- The upright pivot of a crane's swinging arm. It is fixed in the arm and turns in a housing above it.
- Datum: the boom's top face, heights in mm, up positive.
- Taper bearing cones: bore 40 from -13 to 6, and bore 60 from -156 to -139. Both must slide on by hand. The lower one is already in place, loose behind the seal, when the shaft comes up from below.
- Seal lip for a 70 shaft, near -166.
- Brake pads hollowed for 58, at -45 and -95.
- Above 6: a KM 8 lock nut (M40 × 1.5) with its MB 8 tab washer.
- Arm: a 90 square tube, wall 5, from -275 to -185.
- A cap is held by an M5 screw at each end, at 19 and -280.
- Loads: 1.7 kN m of tipping at the lower bearing, 1.8 kN down. 300 a year.

The diameters step down toward the top, so seal, cones and nut go on from one end: 70 through the seal and the arm's upper wall, 60 at the lower bearing, 58 for the pads, 40 at the upper bearing and thread. Tipping gives 80 MPa at the 60 seat and 50 at 70, beside the weld. The 1 mm fillet at the seat peaks higher and needs a fatigue test.

S355 is chosen because the shaft is welded through both arm walls. Below, it steps to 60 and rests on the inside of the lower wall.

Three tapers help blind assembly. One, from 48 to 58, centres the loose lower cone. A slight one, from 58 to 60, leads it onto its seat. The third, from 66 to 70, opens the seal's lip.

It is turned from bar and threaded. A 7 mm keyway is milled for the washer's tab, and the running diameters are ground. The cone seats are 0.02 under size, so the cones slide on.

The model, in build123d:

```python
"""Shaft."""

from build123d import *

ARM_GAP = 45
BOOM = 140
ARM = 90
WALL = 5
LEAD, LEAD_L = 1, 1.5  # slope of the tapers from 48 to 58 and from 66 to 70: 1 on the diameter in 1.5 of length
LOWER_BORE = 60
LOWER_T = 17
UPPER_BORE = 40
UPPER_T = 19
LOWER_JOURNAL, UPPER_JOURNAL = LOWER_BORE - 0.02, UPPER_BORE - 0.02  # g6
LOWER_SEAT_Z, UPPER_SEAT_Z = -139, -13  # shoulders of the cups
SHAFT_D, SHAFT_TOP, STUB_D, SHAFT_STUB = 70, 19, 60, 5
SHOULDER_D = 66  # the seal's lip is led on from here
TRACK_D, TRACK_TIP_D = 58, 48  # the brake's track; its taper centres the lower cone
SEAT_OVERRUN, SHAFT_FILLET, SHAFT_CHAMFER = 3, 1, 1.5
RELIEF_D, RELIEF_W = 37.6, 3
KEYWAY_W, KEYWAY_FLOOR = 7, 17
CENTRE_D = 8.1  # DIN 332 D centre in the shaft's top
CAP_SCREW = 5
CAP_TAP_DEPTH = 14
CAP_DRILL = 4.2
CAP_DRILL_DEPTH = 18
ARM_TOP = -BOOM - ARM_GAP
SHAFT_BOTTOM = ARM_TOP - ARM - SHAFT_STUB
STUB_Z = ARM_TOP - ARM + WALL
SHOULDER_Z = LOWER_SEAT_Z - LOWER_T
LAND_Z = SHOULDER_Z - (SHAFT_D - SHOULDER_D) * LEAD_L / LEAD
TRACK_FROM, TRACK_TO = LOWER_SEAT_Z + SEAT_OVERRUN, UPPER_SEAT_Z - SEAT_OVERRUN
TRACK_TAPER = (TRACK_D - TRACK_TIP_D) * LEAD_L / LEAD
TAB_Z = UPPER_SEAT_Z + UPPER_T
RELIEF_Z = TAB_Z - RELIEF_W
TRACK = [(TRACK_TIP_D, TRACK_TO), (TRACK_D, TRACK_TO - TRACK_TAPER), (TRACK_D, TRACK_FROM + TRACK_TAPER)]
STUB = [(STUB_D - 2 * SHAFT_CHAMFER, SHAFT_BOTTOM), (STUB_D, SHAFT_BOTTOM + SHAFT_CHAMFER), (STUB_D, STUB_Z), (SHAFT_D, STUB_Z)]


def rim(part, d, z):
    """The circular edges of diameter d at height z."""
    circles = part.edges().filter_by(GeomType.CIRCLE)
    return [e for e in circles if abs(e.radius - d / 2) + abs(e.arc_center.Z - z) < 0.001]


def revolved(outline):
    with BuildPart() as part:
        with BuildSketch(Plane.XZ):
            Polygon(*[(d / 2, z) for d, z in outline], align=None)
        revolve()
    return part.part


with BuildPart() as shaft:
    add(revolved([(0, SHAFT_BOTTOM), *STUB, (SHAFT_D, LAND_Z), (SHOULDER_D, SHOULDER_Z),
                  (LOWER_JOURNAL, SHOULDER_Z), (LOWER_JOURNAL, TRACK_FROM), *reversed(TRACK),
                  (UPPER_JOURNAL, TRACK_TO), (UPPER_JOURNAL, RELIEF_Z), (RELIEF_D, RELIEF_Z), (RELIEF_D, TAB_Z),
                  (UPPER_BORE, TAB_Z), (UPPER_BORE, SHAFT_TOP), (0, SHAFT_TOP)]))
    fillet(rim(shaft, LOWER_JOURNAL, SHOULDER_Z) + rim(shaft, UPPER_JOURNAL, TRACK_TO), SHAFT_FILLET)
    chamfer(rim(shaft, UPPER_BORE, SHAFT_TOP), SHAFT_CHAMFER)
    with Locations(Pos(0, 0, SHAFT_TOP), Pos(0, 0, SHAFT_BOTTOM) * Rot(180, 0, 0)):
        Hole(CAP_DRILL / 2, CAP_DRILL_DEPTH)
        Hole(CAP_SCREW / 2, CAP_TAP_DEPTH)
    with Locations((0, 0, SHAFT_TOP)):
        CounterSinkHole(CAP_SCREW / 2, CENTRE_D / 2, CAP_TAP_DEPTH, counter_sink_angle=60)
    with BuildSketch(Plane.YZ.offset(KEYWAY_FLOOR)):
        SlotCenterPoint((0, SHAFT_TOP), (0, TAB_Z), KEYWAY_W)
    extrude(amount=KEYWAY_W, mode=Mode.SUBTRACT)

result = shaft.part
```
